A bent pipe has to be screwed into a pressure vessel's port, but it can't swing round while that is done. This part screws in and turns freely on the pipe's stem.

- Port: M20 × 1.5 female, 10 mm deep, in aluminium, set in thread sealant.
- Stem, in stainless steel: 13.94 mm across. A 25 mm shoulder and a wire snap ring (1 mm wire on a 13 mm groove) hold the part endwise, 18.5 mm from shoulder to the wire's middle.
- The stem carries an 11 × 1.5 mm O-ring in an 11.6 mm groove, 4.2 to 6.3 mm from its shoulder.
- Air at 6 bar, 7.5 at most; damp.
- Tightened with an ordinary spanner, then the pipe is aimed by hand.
- Twenty a year.

Stainless turning on stainless would gall, so this part is brass, which also cuts cleanly to a smooth bore for the O-ring. I turn it from 26 mm hexagon bar. The spanner flats come with the bar and need no milling.

The bore is 14 mm, 0.06 over the stem. It squeezes the O-ring to (14 − 11.6)/2 = 1.2 mm, 20% less than its cord. A 0.6 mm chamfer at the shoulder end leads the ring in without cutting it.

The hexagon is 8 mm high and the threaded end 10, together 18 mm. Between shoulder and snap ring that leaves a few tenths of play, enough to turn. A 0.5 mm chamfer at the far end gives the round wire its seat.

A groove 3 mm wide and 17.7 across lets the thread run out, so the hexagon closes flat on the port. It leaves a wall of 1.85 mm, or 92 mm² of brass. The push of 115 N at 7.5 bar goes from the snap ring straight into the thread; what loads this wall is the spanner. 30 N m pulls it with about 30/(0.2 × 0.02) = 7500 N, or 81 MPa, and the twist brings that to some 90, against a yield of about 140 MPa for bar of this size. Twice that torque would stretch it. So tighten to 30 N m at most, which is 100 N on a spanner 300 mm long; the sealant makes the thread tight.

CAD program (CadQuery, mm):

```python
"""Swivel nut. Turns on its stem, so that the bent pipe stands still while the nut is screwed in, and can be aimed afterwards.
z = 0 is the port's face and z points into the port; the stem's shoulder lies at the other end, just below z = -8."""

import math
import cadquery as cq

PORT_D = 20
PORT_L = 10
HEX_AF, HEX_H, NIPPLE_BORE, RELIEF = 26, 8, 14, (17.7, 3)

bore_r = NIPPLE_BORE / 2
port_r = PORT_D / 2
relief_r = RELIEF[0] / 2
collar_r = (HEX_AF + 4.2) / 2

SWIVEL_NUT = [
    (bore_r + 0.6, -HEX_H),
    (collar_r - 2, -HEX_H),
    (collar_r, -HEX_H + 2),
    (collar_r, -2),
    (collar_r - 2, 0),
    (relief_r, 0),
    (relief_r, RELIEF[1]),
    (port_r, RELIEF[1]),
    (port_r, PORT_L - 1),
    (port_r - 1, PORT_L),
    (bore_r + 0.5, PORT_L),
    (bore_r, PORT_L - 0.5),
    (bore_r, -HEX_H + 0.6),
]

hexagon = (
    cq.Workplane("XY")
    .workplane(offset=-HEX_H)
    .polygon(6, 2 * HEX_AF / math.sqrt(3))
    .extrude(HEX_H + PORT_L)
)

nut = (
    cq.Workplane("XZ")
    .polyline(SWIVEL_NUT)
    .close()
    .revolve(360, (0, 0, 0), (0, 1, 0))  # M20 x 1.5, set in thread sealant
    .intersect(hexagon)
)

result = nut
```
